The deck of a subsea winch frame hangs from the ship's lifting cable. Two parallel beams carry that load out to a round ring, whose inner radius is 900 mm and whose section is 100 mm high. Design the beam. Its centreline passes 440 mm from the ring's axis, and both ends are welded to the ring. Two cross beams, 100 mm high, are welded to its side 125 mm either side of the middle, and each brings 22.5 kN. Lifting parts here need a factor of at least 2 on yield. The welded frame is hot-dip galvanised inside and out, then works flooded in sea water. Yearly need: 24.

The load settles the section. With 785 mm from middle to end, the moment is 22.5 kN x (785 - 125) mm = 14.9 kN·m. Box of 100 x 100 mm matches its neighbours' height. With a 12 mm wall it sees 142 MPa, a factor of 2.5 for S355. An 8 mm wall would see about 184 MPa and miss the factor of 2.

The ring is round and the beam lies off its axis, so the ends are mitred on the saw. The inner side is 1,622 mm long and the outer 1,510 mm. A straight mitre leaves a small gap to the curve, which the weld fills.

A 12 mm hole in the underside near each end lets zinc in and out of the bath, and later the sea. It is small for a box of this size, so the galvaniser must agree to it. A closed beam could burst while it is galvanised. The holes lie near the ends, where bending is low. At each end a second 12 mm hole, through the top wall straight above the first, lets the air out; the galvaniser must agree to its size too. With holes in the underside only, the level beam would go into the sea with about 9 litres trapped in it, and air pockets in the zinc bath would leave bare steel inside.

CAD program (CadQuery, mm):

```python
"""Long beam. The origin is its middle: z runs along it, x points away from the ring's axis, and y is up."""

import math
import cadquery as cq

BOX, INNER_R = 100, 1  # box size and the inner corner radius
FLOOD_HOLE = 12
RING_R = 950
RING_IN = RING_R - BOX / 2
LONG_BEAM_Y = 440
LIFT_WALL = 12  # of this beam and the cross beams, which carry the whole load


def box_bar(width, radius, length):
    return cq.Workplane("XY").box(width, width, length).edges("|Z").fillet(radius)


def chord(offset):
    """Half the length of a line inside the ring, that far from the axis."""
    return math.sqrt(RING_IN**2 - offset**2)


def vents(start, end):
    """Under and on top of both ends of a beam: the lower ones let the zinc in and out, and then the sea; the upper ones let the air out."""
    return (
        cq.Workplane("XZ")
        .pushPoints([(0, start + 25), (0, end - 25)])
        .circle(FLOOD_HOLE / 2)
        .extrude(BOX, both=True)
    )


near, far = chord(LONG_BEAM_Y - BOX / 2), chord(LONG_BEAM_Y + BOX / 2)

outline = (
    cq.Workplane("XZ")
    .polyline([(-BOX / 2, -near), (BOX / 2, -far), (BOX / 2, far), (-BOX / 2, near)])
    .close()
    .extrude(BOX, both=True)
)

result = (
    box_bar(BOX, LIFT_WALL + INNER_R, 2 * near)
    .cut(box_bar(BOX - 2 * LIFT_WALL, INNER_R, 2 * near + 2))
    .intersect(outline)
    .cut(vents(-far, far))
)
```
